This part holds a spindle motor on an engraving machine's flat carriage. Datum: carriage face Z = 0, centre of its thread pattern X = Y = 0.

- Motor: steel case, 52 mm h9, axis along Y at X = 0, Z = 33; parallel to the carriage within 0.3 mm per 100 mm.
- Four M6 × 60 socket head screws, heads 10 mm across, at X ±35, Y ±10, pointing down into 15 mm deep carriage threads; at least 9 mm engaged. Allow 0.5 mm of sideways play for squaring.
- The screws at X −35 pull 4.2 kN each and fix the part. Those at X +35 pull 2.5 kN each and grip the motor; easing them must free it while the others stay tight.
- Hold 500 N along or across the motor and 5 N m about it.
- Room: 100 mm in X, 75 in Z, 45 in Y.
- Mass: 300 g at most.
- Indoors, dust, vibration.
- 20,000 a year; tooling €5,000 at most.

Two screws must grip while two only fix, so a 4.5 mm slit runs from the bore to the +X side. The shoulder above it becomes a jaw, and the roughly 5 mm crown over the bore bends as its hinge. A 2 mm radius eases the crown's roots.

That spring needs 6061-T6, and steel would be too heavy. The section is constant, so one extrusion die forms it; slices are then milled and anodised.

The bore is cut to 52.08 mm, leaving room for the coating and for spring when the slit is sawn. A scallop sets the slit's lips back from the case, and 0.8 mm chamfers lead the motor in.

Plain 7 mm holes give the play for squaring. Seats 11 mm wide at Z = 49.6 let the heads follow and leave 10.4 mm of screw for the carriage. A 2 mm relief under the middle leaves two feet, so a high spot cannot rock the block. The 40 mm length leaves 4.5 mm beyond each seat.

The part in FreeCAD (millimetres):

```python
"""Clamp body."""

import math

import FreeCAD as App
import Part
from FreeCAD import Vector

LENGTH = 40
HEIGHT = 64
WIDTH = 84
SHOULDER_Z = 50
SHOULDER_BEVEL = 1
CROWN_FLAT = 28
CROWN_ROOT = 54
FOOT_WIDTH = 88
FOOT_HEIGHT = 16
FOOT_BEVEL = 1.5
RELIEF_WIDTH = 42
RELIEF_DEPTH = 2  # runs the whole length
DIE_RADIUS = 0.5
ROOT_RADIUS = 2  # eases the notch where the crown bends most
AXIS_Z = 33
MOTOR_D = 52  # its case is taken as ISO 286 h9
BORE_D = MOTOR_D + 0.08  # as bored: room for 0.01 of anodising, and for the ring to spring when it is slit
BORE_CHAMFER = 0.8  # the same at the rear mouth
SLIT = 4.5
LIP_RELIEF = 0.3  # a shallow scallop keeps the sawn edges of the slit off the motor
LIP_RADIUS = 11
LIP_X = BORE_D / 2 + LIP_RELIEF - LIP_RADIUS
HOLE_D = 7  # ISO 273 coarse clearance for M6; plain right through
HOLE_CHAMFER = 0.3  # under the feet
HOLE_PITCH_X = 70
HOLE_PITCH_Y = 20
SEAT_D = 11  # wider than the head by the screw's play in its hole
SEAT_DEPTH = 0.4
HOLES = [(i * HOLE_PITCH_X / 2, j * HOLE_PITCH_Y / 2) for i, j in ((-1, 1), (-1, -1), (1, -1), (1, 1))]


def outline(sole_stock=0):
    """The extruded section; the die leaves sole_stock under the feet, and the milled soles have sharp corners."""
    step = (FOOT_WIDTH - WIDTH) / 2
    half = [
        (RELIEF_WIDTH / 2, RELIEF_DEPTH),
        (RELIEF_WIDTH / 2 + RELIEF_DEPTH + sole_stock, -sole_stock),
        (FOOT_WIDTH / 2 - FOOT_BEVEL - sole_stock, -sole_stock),
        (FOOT_WIDTH / 2, FOOT_BEVEL),
        (FOOT_WIDTH / 2, FOOT_HEIGHT),
        (WIDTH / 2, FOOT_HEIGHT + step),
        (WIDTH / 2, SHOULDER_Z - SHOULDER_BEVEL),
        (WIDTH / 2 - SHOULDER_BEVEL, SHOULDER_Z),
        (CROWN_ROOT / 2, SHOULDER_Z),
        (CROWN_FLAT / 2, HEIGHT),
    ]
    points = [Vector(x, 0, z) for x, z in half + [(-x, z) for x, z in reversed(half)]]

    # Each corner as the start, middle and end of its arc; None marks a sharp one
    corners = []
    for i, p in enumerate(points):
        if abs(p.z) <= 0.01:
            corners.append((p, None, p))
            continue
        radius = ROOT_RADIUS if math.isclose(abs(p.x), CROWN_ROOT / 2) else DIE_RADIUS
        back = (points[i - 1] - p).normalize()
        ahead = (points[(i + 1) % len(points)] - p).normalize()
        half_angle = back.getAngle(ahead) / 2
        setback = radius / math.tan(half_angle)
        middle = p + (back + ahead).normalize() * (radius / math.sin(half_angle) - radius)
        corners.append((p + back * setback, middle, p + ahead * setback))

    edges = []
    for i, (start, middle, end) in enumerate(corners):
        if middle is not None:
            edges.append(Part.Arc(start, middle, end).toShape())
        edges.append(Part.LineSegment(end, corners[(i + 1) % len(corners)][0]).toShape())
    return Part.Face(Part.Wire(edges))


# Extruded section with the motor's bore
body = outline().translated(Vector(0, LENGTH / 2, 0)).extrude(Vector(0, -LENGTH, 0))
body = body.cut(Part.makeCylinder(BORE_D / 2, LENGTH, Vector(0, -LENGTH / 2, AXIS_Z), Vector(0, 1, 0)))

# Lead-in at both mouths
mouths = [e for e in body.Edges if isinstance(e.Curve, Part.Circle) and math.isclose(e.Curve.Radius, BORE_D / 2)]
body = body.makeChamfer(BORE_CHAMFER, mouths)

# Screw holes
for x, y in HOLES:
    body = body.cut(Part.makeCylinder(HOLE_D / 2, SHOULDER_Z, Vector(x, y, 0)))
    body = body.cut(Part.makeCylinder(SEAT_D / 2, SEAT_DEPTH, Vector(x, y, SHOULDER_Z - SEAT_DEPTH)))
rims = [e for e in body.Edges if isinstance(e.Curve, Part.Circle) and abs(e.CenterOfMass.z) < 0.01]
body = body.makeChamfer(HOLE_CHAMFER, rims)

# The slit frees the right shoulder as a jaw; the crown is its hinge and spring
body = body.cut(Part.makeBox(WIDTH, LENGTH, SLIT, Vector(0, -LENGTH / 2, AXIS_Z - SLIT / 2)))

# Both lips of the slit fall back from the bore
body = body.cut(Part.makeCylinder(LIP_RADIUS, LENGTH, Vector(LIP_X, -LENGTH / 2, AXIS_Z), Vector(0, 1, 0)))

result = body.removeSplitter()
Part.show(result)
```
